An electric violin is held by the jaw on this part, which presses with 40 N anywhere on it. Take as datum the midpoint between two upright clamp rods, 37 mm apart, just outside the body's edge and at the height of its flat top: each rod bends inward 11 mm above the top as a 3 mm bar reaching 23 mm from the rods' line. Cork 1 mm thick lies between the part and the top. The top is backed by solid wood only up to 24.5 mm inward and 37 mm to either side; beyond that it is a thin plate that must not be touched. The datum is 61.8 mm to the bass side of the centreline and 11.1 mm from the tail, with the rods' line turned 29.5° to follow the edge, and the tailpiece begins 93 mm from the tail. Skin contact; 300 a year.

Jaw comfort wants a broad dish, but the body can be pressed only near its edge. So the rest is a plate carried on a riser. I rout it from rosewood, oiled for the skin: riser, underside and outline from below, then the cup from above.

The riser ends 24.5 mm inward, at the limit of the solid wood, and lifts the plate 8 mm so that it stays off the thin top. The cup's centre is only 6 mm beyond the riser, which keeps the tipping moment small. At the rest's far edge the 40 N acts 35 mm out, and the clamp's pull on the other side must balance it.

The cup is 5 mm deep and shallow enough for a ball cutter. The upper face slopes 4.5° down toward the inside, and its edges are rounded to 1.5 mm. About 5 mm of wood remains under the cup's centre.

The rods' 3.1 mm holes run above the riser, where there is wood below them and about 3 mm above. Each rod is glued in over roughly 16 mm.

The model, in FreeCAD:

```python
"""Chin rest.

The origin is on the body's centreline at the tail, on the cork, 1 mm above the top:
x to the treble side, y toward the head, z up. The brief's datum is at (-61.8, 11.1, -1).
"""

from math import pi, sqrt

import FreeCAD as App
import Part
from FreeCAD import Vector

BACK_Z = 2.5
BODY_H = 35
TOP_Z = BACK_Z + BODY_H
REST_Z = TOP_Z + 1
REST_REAR = [(-90, 45), (-68, 20.5), (-38, 5.5), (-3, -0.5)]
REST_FRONT = [(-3, -0.5), (1, 16), (1, 31), (-6.5, 45.5), (-20.5, 56), (-40, 60.5), (-61, 58.5), (-78.5, 52.5), (-90, 45)]
REST_H, REST_SLOPE, REST_EDGE = 20.5, 4.5, 1.5
CUP_AT, CUP_SIZE, CUP_R, CUP_DEPTH = (3, 30.5), (50, 26), 65, 5
RISER_U, RISER_V, RISER_H = (-26, 31), 24.5, 8
BELLY_R, BELLY_FLAT = 180, 38
CLAMP_AT, CLAMP_ANGLE, CLAMP_SPAN = (-61.8, 11.1), -29.5, 37
ROD_D = 3
HOOK_Z = TOP_Z + 11
HOOK_REACH = 23
CLAMP = App.Placement(Vector(*CLAMP_AT, 0), App.Rotation(Vector(0, 0, 1), CLAMP_ANGLE))
REST_TOP = CLAMP * App.Placement(Vector(0, 0, REST_H), App.Rotation(Vector(1, 0, 0), -REST_SLOPE))
CLAMP_LEGS = [side * CLAMP_SPAN / 2 for side in (-1, 1)]


def drop(radius, x):
    """How far a circle has fallen at x from its crown."""
    return radius - sqrt(radius**2 - x**2)


def spline(points):
    """An edge through points in the XY plane."""
    curve = Part.BSplineCurve()
    curve.interpolate([Vector(x, y, 0) for x, y in points])
    return curve.toShape()


def block(length, width, height, x=0):
    """A box standing on z = 0, centred on (x, 0)."""
    return Part.makeBox(length, width, height, Vector(x - length / 2, -width / 2, 0))


def upright_edges(shape):
    """The vertical edges of a prism."""
    return [edge for edge in shape.Edges if edge.BoundBox.ZLength > 1]


outline = Part.Wire([spline(REST_REAR), spline(REST_FRONT)])
rest = Part.Face(outline).extrude(Vector(0, 0, 2 * REST_H))
rest = rest.makeFillet(2, upright_edges(rest))
above = block(400, 400, 100)
above.Placement = REST_TOP
rest = rest.cut(above)
top = max(rest.Faces, key=lambda face: face.CenterOfMass.z)
rest = rest.makeFillet(REST_EDGE, top.Edges)

# the cup
cup_length = CUP_R * CUP_SIZE[0] / CUP_SIZE[1]
ellipse = Part.Ellipse(Vector(0, 0, 0), cup_length, CUP_R)
profile = Part.Wire([
    Part.ArcOfEllipse(ellipse, pi, 2 * pi).toShape(),
    Part.LineSegment(Vector(cup_length, 0, 0), Vector(-cup_length, 0, 0)).toShape(),
])
cup = Part.Face(profile).revolve(Vector(0, 0, 0), Vector(1, 0, 0), 360)
cup.Placement = REST_TOP * App.Placement(Vector(*CUP_AT, CUP_R - CUP_DEPTH), App.Rotation())

# the underside, round the riser
riser_mid = sum(RISER_U) / 2
belly = Part.makeSphere(
    BELLY_R,
    Vector(riser_mid, RISER_V / 2, RISER_H + BELLY_R - drop(BELLY_R, BELLY_FLAT)),
    Vector(0, 1, 0),
)
riser = block(RISER_U[1] - RISER_U[0], 2 * RISER_V, REST_H, riser_mid)
riser = riser.makeFillet(5, upright_edges(riser))
underside = block(200, 200, REST_H).cut(belly)
underside = underside.fuse(block(200, 200, RISER_H)).removeSplitter().cut(riser)
underside.Placement = CLAMP

result = rest.cut(cup).cut(underside)

for x in CLAMP_LEGS:
    rod = Part.makeCylinder(
        (ROD_D + 0.1) / 2,
        HOOK_REACH,
        Vector(x, HOOK_REACH + 1, HOOK_Z - REST_Z),
        Vector(0, -1, 0),
    )
    rod.Placement = CLAMP
    result = result.cut(rod)

result = result.removeSplitter()
Part.show(result)
```
